Job: to stop and hold the two inset doors of a router cabinet, and to tie its sides together at the top front.

Datum: the case's front face, the underside of the table top, and the middle between the sides.

- The sides are 18 mm plywood, 498 mm apart. The rail's upper face may touch the top.
- Each closed door brings a steel striker, 36 x 16 x 2 mm, to 32 mm left or right of the middle, 12.5 mm below the top. Its rear face must come to rest 20 mm behind the front, which sets the door flush.
- The doors must stay shut under a router's vibration. Opening one pulls up to 35 N at its striker.
- The motor is taken out beneath: nothing lower than 60 mm under the top.
- Chips and dust get in everywhere.
- 200 a year.

Magnets do both jobs, stopping and holding, and have no moving part for dust to jam. The rail is a maple strip, 498 x 25 x 25 mm, sawn to length.

Two seats in its front face, 15.4 mm wide and 2.5 mm deep, take 15 x 3 mm magnets, glued in. They stand 0.5 mm proud, so the striker lands on the magnet and not on wood. The rail's face therefore lies 20.5 mm behind the front. The seats are at mid-height, 12.5 mm below the top, and 32 mm either side of the middle.

One door pulls with 35 N near mid-span. The rail gives about 35 x 498³ / (48 x 12 000 x 32 550) = 0.2 mm, which doesn't show at the door. At 25 mm it also stays well above the 60 mm limit.

Each end has a 3 mm pilot, 28 mm deep, for a 4.2 x 45 mm screw through the side, which reaches 27 mm in.

The part in OpenSCAD (millimetres):

```openscad
/*
Stop rail.

The origin is the rail's centre: midway between the sides, 33 mm behind
the case's front face and 12.5 mm under the table top. The doors are
towards -Y, and Z points up.
*/

$fn = 96;

SIDES = [-1, 1];
CASE_W = 534;
PLY = 18;
PILOT = 3;
EDGE_PILOT_DEPTH = 28;
BATTEN = 25;
INNER_W = CASE_W - 2 * PLY;
MAGNET_T = 3;
MAGNET_SEAT = 15.4;
MAGNET_PROUD = 0.5;
CATCH_X = 32;
eps = 0.01;

module end_pilot(side) {
    translate([side * (INNER_W / 2 - EDGE_PILOT_DEPTH), 0, 0])
        rotate([0, side * 90, 0])
            cylinder(d = PILOT, h = EDGE_PILOT_DEPTH + eps);
}

module magnet_seat() {
    depth = MAGNET_T - MAGNET_PROUD;
    translate([0, depth - BATTEN / 2, 0])
        rotate([90, 0, 0])
            cylinder(d = MAGNET_SEAT, h = depth + eps);
}

difference() {
    cube([INNER_W, BATTEN, BATTEN], center = true);

    for (side = SIDES) {
        end_pilot(side);
        translate([side * CATCH_X, 0, 0])
            magnet_seat();
    }
}
```
